A cart's gear reducer hangs on its axle and is kept from turning by a lug. The lug is held by a pin between two of these pieces, which hang under a cross beam. Eighty are needed a year, two a cart.

Measured from the beam's back face and its underside:
- The beam is a channel whose lower flange reaches 100 mm forward.
- The pin has a 25 mm shoulder and lies 127 mm forward and 45 mm down.
- The lug is 40 mm wide, with a 40 mm radius around the pin, and must float 5 mm to each side.
- The lug pushes up or down with up to 11.9 kN, depending on the direction of travel. Floated to one side, it puts 6.9 kN on one piece.
- Both pin holes must line up once everything is welded.

The pin lies beyond the flange's edge, so the piece is a plate on edge that is welded under the flange and reaches forward. I laser-cut it from 15 mm S235. Its top edge meets the flange from 10 to 100 mm, a 90 mm seam, and it goes on to 167 mm, which leaves 40 mm around the pin's centre in front and below.

The pin pulls 72 mm from the middle of the seam. The plate there sees 6,900 x 72/(15 x 90²/6) = 25 MPa in bending and 5 MPa in direct load, low enough for a load that reverses at every start.

The 25 mm hole is reamed through both pieces after welding, since weld shrinkage would put two finished holes out of line. The two corners beyond the pin are rounded by 20 and 30 mm.

The part in CadQuery (millimetres):

```python
"""Torque cheek."""

import cadquery as cq

DECK_T = 20
DECK_Z = 650
TOP = DECK_Z - DECK_T
FLANGE_R = 225
AXLE_Y, AXLE_Z = 1975, FLANGE_R
CROSS_PITCH, CROSS_T = 650, 14
CROSS_H = 360
CROSS_W = 100
CROSS_Z = TOP - CROSS_H
TORQUE_ARM = 555
LUG_R = 40
CHEEK_T = 15
TORQUE_PIN_D = 25
TORQUE_Y = AXLE_Y - TORQUE_ARM

CHEEK_PIN = (TORQUE_Y - 2 * CROSS_PITCH + CROSS_T / 2, AXLE_Z - CROSS_Z)

tip, foot = CHEEK_PIN[0] + LUG_R, CHEEK_PIN[1] - LUG_R
cheek = (
    cq.Workplane("XY")
    .polyline([(10, 0), (tip, 0), (tip, foot), (CROSS_W - 20, foot), (10, -20)])
    .close()
    .extrude(CHEEK_T / 2, both=True)
    .edges("|Z").edges(">X and >Y").fillet(20)
    .edges("|Z").edges(">X and <Y").fillet(30)
    .faces(">Z").workplane(origin=(0, 0, 0))
    .pushPoints([CHEEK_PIN])
    .hole(TORQUE_PIN_D)  # reamed through both cheeks after welding
)

result = cheek
```
